To trim a flooded pool robot we need two equal floats, 40,000 a year in all, each displacing at least 70 ml high up in the hull. Each sits on a lid that is flat to 6 mm outward of the pegs and to 2 mm behind the rear one, and rounded off beyond, on two upright pegs 4.3 mm thick and 16 mm high, 44 mm apart fore and aft. From the midpoint between the pegs there is room for 22 mm to either side and 42 mm fore and aft. The roof is 55 mm above the lid, falling to about 45 mm at the outer edge. The float stays under water at up to 3.5 m, in chlorine at 5 to 35 °C, and must not soak, shrink or work loose when the robot is tipped on end.

Lift comes from volume that stays dry, so closed-cell foam does the job without a shell or a seam that could leak. A block of 30 × 60 × 50 mm, less its draft, displaces about 80 ml: 0.080 × 9.81 = 0.78 N, minus its own weight. Whether the foam keeps that volume at 34 kPa has to be tested.

The block is moulded with its flat side down. Its sides lean in by 2°, for release from the mould, and the top edge has a 3 mm chamfer, which helps under the falling roof.

Two blind holes, 4 mm at the mouth and 17 mm deep, take the pegs. They are 0.3 mm tighter than the pegs, so the foam grips without glue or screws, and 1 mm deeper, so the float sits down on the lid's flat; it overhangs the rounded edge, outward and at the rear.

The model, in build123d:

```python
"""Float. Pushed onto two pegs of the box lid."""

import math
from build123d import *

SUB = Mode.SUBTRACT
SIDES = (-1, 1)
DRAFT = 1
FLOAT_SIZE = (30, 60, 50)
FLOAT_PEG = 22


def taper_pin(at, way, d, length, draft=DRAFT):
    """A round boss or core pin that narrows from its root."""
    return Solid.make_cone(d / 2, d / 2 - length * math.tan(math.radians(draft)), length, Plane(at, z_dir=way))


def between(*outlines):
    """A solid with straight flanks from each outline to the next."""
    return Solid.make_loft([o.faces()[0].outer_wire() if o.faces() else o for o in outlines], ruled=True)


def rounded_outline(length, width, radius, at, grow=0):
    with BuildSketch(Plane(at)) as outline:
        RectangleRounded(length + 2 * grow, width + 2 * grow, radius + grow)
    return outline.sketch


def drafted(length, width, radius, at, height, draft=DRAFT, grow=0):
    """A round-cornered block that narrows from its face at `at`, upward or downward."""
    far = Vector(at) + Vector(0, 0, height)
    return between(rounded_outline(length, width, radius, at, grow), rounded_outline(length, width, radius, far, grow - abs(height) * math.tan(math.radians(draft))))


length, width, height = FLOAT_SIZE
with BuildPart() as foam:
    add(drafted(length, width, 6, (0, 0, 0), height, 2))
    chamfer(foam.edges().group_by(Axis.Z)[-1], 3)
    add([taper_pin((0, d * FLOAT_PEG, 0), (0, 0, 1), 4, 17, 0.6) for d in SIDES], mode=SUB)

result = foam.part
```
